On an unpowered ankle brace, a flat steel spring of 3.5 x 15 mm hangs in front of a 20 mm square tube with 3 mm corners, and this block holds the spring's top end. Take the tube's axis and an M5 screw that crosses it fore and aft as datums: the spring's rear face lies 24 mm forward, its end 10 mm above the screw, and the block also stops a slider that comes up to 11 mm below the screw and a cuff guide that comes down to 15 mm above it. The spring's end pushes forward on the screw with up to 1.6 kN; the brace is worn in sweat and rain, and 100 blocks are needed a year.

The block fills the space between tube and spring and gives two flat stops, so its height of 26 mm is set by the slider and the guide. Printed PA12 makes the slot, saddle and pockets in one piece without tooling.

It lies on its side in the printer, so that the slot stands upright. The slot is 3.8 mm wide for the 3.5 mm spring, closed above it, with a lead-in below. Paint on the spring can add 0.05 mm, and printed nylon strays by some 0.2 mm, so a slot of 3.55 mm could come out at 3.35 mm and would have to be filed. At 3.8 mm even the tightest, 3.6 mm, takes the painted spring. The screw draws a wide one, up to 4 mm, shut. Lips 1 mm deep sit on the tube's corners and stop the block turning. Pockets 10 mm deep lighten the back, but a web 9 mm high stays round the screw to carry its clamp load. A sunk 15 mm washer spreads 1.6 kN over 155 mm², about 10 MPa, which nylon bears.

The part in build123d (millimetres):

```python
"""Spring mount. x points forward from the tube's axis, and z up from the block's lower face, 11 mm below the screw.

MOUNT_Z, LEAF_TIP and MOUNT_SCREW_Z are heights over the brace's ankle hinge.
"""

from build123d import *

TUBE, TUBE_R = 20, 3
LEAF_X = 24
LEAF_T = 3.5
LEAF_TIP = 27
LEAF_L = 158
LEAF_SLOT = LEAF_T + 0.3  # paint adds up to 0.05, and printed nylon strays by 0.2
MOUNT_Z, MOUNT_H, MOUNT_W, MOUNT_EDGE_R = 164, 26, 21, 1.5
MOUNT_FRONT = 33
SADDLE = 1
MOUNT_SCREW_Z, MOUNT_HOLE = 175, 5.3  # the locknut takes 1 N m, so that the nylon doesn't creep
WASHER_D, WASHER_T, WASHER_PLAY = 15, 1.2, 0.5  # a sunk ISO 7093 washer spreads the screw's load
POCKET_W, POCKET_DEPTH, POCKET_WALL, POCKET_WEB = 14, 10, 2.5, 9  # beside the pockets the block bears on the tube's corners
SLIDE_PLAY = 0.2
LEAD_IN = 0.5


def span(x0, x1, y0, y1, radius=0):
    """A rectangle between its limits."""
    with BuildSketch() as sketch:
        with Locations(((x0 + x1) / 2, (y0 + y1) / 2)):
            Rectangle(x1 - x0, y1 - y0)
        if radius:
            fillet(sketch.vertices(), radius)
    return sketch.sketch


def saddle_block(depth, pocket_depth):
    """A block from the tube's face to x = depth, with lips that sit on the tube's corners."""
    with BuildPart() as part:
        extrude(span(TUBE / 2, depth, -MOUNT_W / 2, MOUNT_W / 2), MOUNT_H)
        fillet(part.edges(), MOUNT_EDGE_R)
        with BuildSketch(Plane.YZ.offset(TUBE / 2 - SADDLE)), Locations((0, MOUNT_H / 2)):
            Rectangle(TUBE - 0.4, MOUNT_H - 2 * MOUNT_EDGE_R - 0.4)
        extrude(amount=SADDLE + MOUNT_EDGE_R)
        with BuildSketch():
            RectangleRounded(TUBE, TUBE, TUBE_R)
        extrude(amount=MOUNT_H, mode=Mode.SUBTRACT)
        with BuildSketch(Plane.YZ.offset(TUBE / 2)):
            add(span(-POCKET_W / 2, POCKET_W / 2, POCKET_WALL, MOUNT_H - POCKET_WALL, MOUNT_EDGE_R))
            with Locations((0, MOUNT_SCREW_Z - MOUNT_Z)):
                Rectangle(MOUNT_W, POCKET_WEB, mode=Mode.SUBTRACT)
        extrude(amount=pocket_depth, mode=Mode.SUBTRACT)
        with Locations(Plane.YZ.offset(depth)), Locations((0, MOUNT_SCREW_Z - MOUNT_Z)):
            CounterBoreHole(MOUNT_HOLE / 2, (WASHER_D + WASHER_PLAY) / 2, WASHER_T, depth)
    return part.part


with BuildPart() as part:
    add(saddle_block(MOUNT_FRONT, POCKET_DEPTH))
    with BuildSketch(Plane.XZ):
        add(span(LEAF_X, LEAF_X + LEAF_SLOT, 0, LEAF_TIP + LEAF_L - MOUNT_Z + 2 * SLIDE_PLAY))
        with Locations((LEAF_X + LEAF_SLOT / 2, 0)):
            Trapezoid(LEAF_SLOT + 2 * LEAD_IN, LEAD_IN, 45, align=(Align.CENTER, Align.MIN))
    extrude(amount=MOUNT_W, both=True, mode=Mode.SUBTRACT)

result = part.part
```
